When a fitter sets the zero of a welding robot's shoulder, he needs a fixed mark on the frame to sight the arm against. This part is that mark.

The frame offers a flat pad, 29 mm deep and 40 mm wide. It has two M4 threads, 22 mm apart, in a row 9 mm behind the edge that faces the arm. The arm's flat side passes 17 mm beyond that edge and must never touch the mark. The mark should reach out past the pad so that it can be seen from above.

There is no load but the odd knock. Spatter and dust settle on it, and it has to stay readable. 1,000 a year.

A flat plate with a notch is enough. I cut a V into the edge that faces the arm, about 7 mm wide at its mouth and 4 deep. Its bottom gives one clear mark, and a notch stays readable under paint and dust where a scribed line would fill.

The plate is 25 × 40 mm and overhangs the pad by 8 mm, so the whole notch stands free. That leaves 9 mm to the arm's side.

Two 4.5 mm holes, 22 mm apart, take M4 screws. They hold the plate square.

It is 2 mm mild steel, stiff enough over so short an overhang. Laser cutting makes outline, notch and holes in one go with no tool to pay for. The corners are rounded to 1 mm, and the plate is painted.

The part in build123d (millimetres):

```python
"""Sync plate.

The origin lies on the pad, midway between the two screws. x runs toward the arm, and the pad's edge is at x = 9.
"""

import math
from collections import namedtuple
from build123d import *

CLEAR = {3: 3.4, 4: 4.5, 5: 5.5, 6: 6.6, 8: 9, 10: 11, 12: 13, 16: 18}
K_FACTOR = 0.43               # sheet is bent to a radius of 1.25 thicknesses


def polar(radius, angle, about=(0, 0)):
    return about[0] + radius * math.cos(math.radians(angle)), about[1] + radius * math.sin(math.radians(angle))


def bearing_of(a, b):
    return math.degrees(math.atan2(b[1] - a[1], b[0] - a[0]))


SYNC_SCREWS = [(0, 11), (0, -11)]


def band(outline):
    """The wire round an outline's discs: arcs and their common tangents."""
    def reach(disc, a):
        return disc[0] * math.cos(a) + disc[1] * math.sin(a) + disc[2]
    round_trip = [max(outline, key=lambda disc: reach(disc, math.radians(a / 2 + 0.1))) for a in range(720)]
    used = [disc for disc, before in zip(round_trip, round_trip[-1:] + round_trip) if disc != before]
    if not used:
        x, y, r = round_trip[0]
        return Wire([Edge.make_circle(r, Plane((x, y, 0), (1, 0, 0), (0, 0, 1)))])
    pairs = list(zip(used, used[1:] + used[:1]))
    normals = [bearing_of(a, b) - math.degrees(math.acos((a[2] - b[2]) / math.dist(a[:2], b[:2]))) for a, b in pairs]
    edges = []
    for (a, b), start, end in zip(pairs, normals[-1:] + normals, normals):
        middle = start + (end - start) % 360 / 2
        edges.append(Edge.make_three_point_arc(*(polar(a[2], angle, a) for angle in (start, middle, end))))
        edges.append(Edge.make_line(polar(a[2], end, a), polar(b[2], end, b)))
    return Wire(edges)


Sheet = namedtuple("Sheet", "t corners holes windows bends radius", defaults=((), (), 4))


def bend_radius(t):
    return 1.25 * t


def bend_width(t, angle):
    return math.radians(abs(angle)) * (bend_radius(t) + K_FACTOR * t)


def holes(spots, d):
    return [(x, y, d) for x, y in spots]


def blank(sheet):
    if len(sheet.corners[0]) == 3:
        rim = band(sheet.corners)
    else:
        face = Face(Wire.make_polygon(sheet.corners))
        rim = face.fillet_2d(sheet.radius, face.vertices()).outer_wire()
    pierced = Face(rim, [band([(x, y, d / 2)]) for x, y, d in sheet.holes])
    return pierced.cut(*(Face(band(window)) for window in sheet.windows)).face() if sheet.windows else pierced


SYNC_SHEET = Sheet(2, [(-8, -20), (17, -20), (17, -3), (12, 0), (17, 3), (17, 20), (-8, 20)], holes(SYNC_SCREWS, CLEAR[4]), radius=1)
sheet = SYNC_SHEET

flat, flanges = blank(sheet), []
for start, end, angle in sheet.bends:
    a, b, width = Vector(start), Vector(end), bend_width(sheet.t, angle)
    along, up = (b - a).normalized(), Vector(0, 0, sheet.t)
    half = Vector(0, 0, width / 2).cross(along)
    zone = Face(Wire.make_polygon([a - along - half, b + along - half, b + along + half, a - along + half]))
    leg, flat = sorted(flat.cut(zone).faces(), key=lambda face: face.distance_to(a + half))
    axis = Axis(a - half + Vector(0, 0, sheet.t + bend_radius(sheet.t) if angle > 0 else -bend_radius(sheet.t)), along * math.copysign(1, angle))
    flanges.append(Solid.revolve(Face(Wire.make_polygon([a - half, b - half, b - half + up, a - half + up])), abs(angle), axis))
    flanges.append(Solid.extrude(leg, up).translate(half * -2).rotate(axis, abs(angle)))
with BuildPart() as part:
    extrude(flat, sheet.t, dir=(0, 0, 1))
    for flange in flanges:
        add(flange)

result = part.part
```
